- Holds a mortar hose coupling down in its open seat, and keeps it apart from the air cylinder beside it.
- Datum: the coupling's axis at the seat's front face; x to the rear, y sideways, z up.
- Seat block: x 0 to 14, y −66 to 22, top at z 6. M4 threads in its top at x 7, y −46, −16 and 16.
- Coupling: neck of 20 mm between shoulders that lie against the block's two faces; behind it 28 mm across, to x 45. Its sliding collar, 33 mm across, comes forward to x 45.
- Air cylinder: x 14 to 48, y −62 to −30, z −25 to 7.
- A moving fork comes forward to x 49. A fixed flat lies below at z −26.
- Load: the seat takes the thrust along the axis; this part takes upward tugs of the hose.
- Wet, with mortar splashes. 20 a year.

One milled piece can do both jobs. A bar 14 mm wide and 88 mm long lies across the seat block, and a rib hangs from its rear edge between coupling and cylinder.

The bar stands 0.4 mm off the block, so its three M4 screws pull on the neck before metal meets metal. A shallow part of a 20 mm bore fits the neck's top. The bar is 7.6 mm thick, which lets the screw heads sink 4 mm.

The rib is 10 mm wide and 38 mm high. It stands 1 mm off the cylinder, 5 mm off the coupling's body and 2.5 mm off its collar, and ends 1 mm before the fork's nearest position. Its foot stays 2 mm above the flat.

6061-T6 resists the wet and is profiled quickly from plate. Fresh mortar is alkaline and etches it, anodised or not, and splashes set while the robot waits in the pipe for its mortar to harden. So the part must be coated with waterproof grease before each job, and cleaned after it. It takes three set-ups: the rib and the bar's rear face from the rear, the bar's underside and its bore from the front, and the screw holes from above.

The part in build123d (millimetres):

```python
"""Coupling strap. Its rib parts the coupling from the release cylinder.

The brief's datum lies at x 316, y 41, z 36 here; the axes run the same way.
"""

from dataclasses import dataclass, replace
from build123d import *

PITCH = {3: 0.5, 4: 0.7, 5: 0.8, 6: 1, 8: 1.25, 12: 1.5, 20: 1.5, 25: 1.5}
CLEARANCE = {3: 3.4, 4: 4.5, 5: 5.5, 6: 6.6, 8: 9}
COUNTERBORE = {3: 6.5, 4: 8, 5: 10, 6: 11, 8: 15}
CAP = "ISO4762"
FLUSH = "ISO10642"
HEAD_XS = (155, 316)
CLAMP_GAP = 0.4
HEAD_PLATE_END, TOWER_YS, TOWER_TOP, STRAP_TOP = 330, (-25, 63), 42, 50
COUPLING_Y = 41
COUPLING_Z = 36
SOCKET_NECK_D = 20
RELEASE_END = 364
RIB_YS = (12, 22)
RIB_FOOT = 12
X = Vector(1, 0, 0)
UP, DOWN = (Align.CENTER, Align.CENTER, Align.MIN), (Align.CENTER, Align.CENTER, Align.MAX)
CUT = Mode.SUBTRACT


def facing(point, out):
    """A place at point whose z points out of the work."""
    return Plane(point, z_dir=out).location


def block(xs, ys, zs, mode=Mode.ADD):
    with Locations(tuple(sum(span) / 2 for span in (xs, ys, zs))):
        Box(*(abs(span[1] - span[0]) for span in (xs, ys, zs)), mode=mode)


def bore(places, d, depth, lead_in=0):
    with Locations(*places):
        Cylinder(d / 2, depth, align=DOWN, mode=CUT)
        if lead_in:
            Cone(d / 2, d / 2 + lead_in, lead_in, align=DOWN, mode=CUT)


def tap(places, d, depth):
    """A thread, and its core hole three pitches deeper."""
    bore(places, d, depth)
    bore(places, d - PITCH[d], depth + 3 * PITCH[d])


@dataclass(frozen=True)
class Screws:
    """Screws of one size. A seat is the face under a head; grip is what they pass before their thread, sunk their counterbore."""
    norm: str
    d: int
    length: int
    grip: float
    seats: list
    sunk: float = 0

    def on(self, places):
        return replace(self, seats=[place * seat for place in places for seat in self.seats])

    def clear(self):
        if self.grip:
            bore(self.seats, CLEARANCE[self.d], self.grip)
        with Locations(*self.seats):
            if self.norm == FLUSH:
                Cone(CLEARANCE[self.d] / 2, 1.12 * self.d, 1.12 * self.d - CLEARANCE[self.d] / 2, align=DOWN, mode=CUT)
            if self.sunk:
                Cylinder(COUNTERBORE[self.d] / 2, self.sunk, align=UP, mode=CUT)

    def thread(self, depth=0):
        tap([seat * Pos(0, 0, -self.grip) for seat in self.seats], self.d, depth or self.length - self.grip + 2 * PITCH[self.d])

    def end_threads(self):
        """(male, diameter, pitch, from, to) of each screw's thread along the axis of a turned piece."""
        spans = [sorted((seat * Pos(0, 0, -z)).position.Z for z in (self.grip, self.length + 2 * PITCH[self.d])) for seat in self.seats]
        return [(False, self.d, PITCH[self.d], *span) for span in spans]

    def tapped_holes(self):
        """For the thread list of a bought unit."""
        spans = [[tuple((seat * Pos(0, 0, -z)).position) for z in (self.grip, self.length + 2 * PITCH[self.d])] for seat in self.seats]
        return [{"male": False, "d": self.d, "pitch": PITCH[self.d], "from": a, "to": b} for a, b in spans]


STRAP_SCREWS = Screws(CAP, 4, 16, 4, [Pos((HEAD_XS[1] + HEAD_PLATE_END) / 2, y, TOWER_TOP + 4) for y in (-5, 25, 57)], 4)

with BuildPart() as strap:
    block((HEAD_XS[1], HEAD_PLATE_END), TOWER_YS, (TOWER_TOP + CLAMP_GAP, STRAP_TOP))
    block((HEAD_PLATE_END, RELEASE_END), RIB_YS, (RIB_FOOT, STRAP_TOP))
    bore([facing((HEAD_PLATE_END, COUPLING_Y, COUPLING_Z), X)], SOCKET_NECK_D, HEAD_PLATE_END - HEAD_XS[1])
    STRAP_SCREWS.clear()

result = strap.part
```
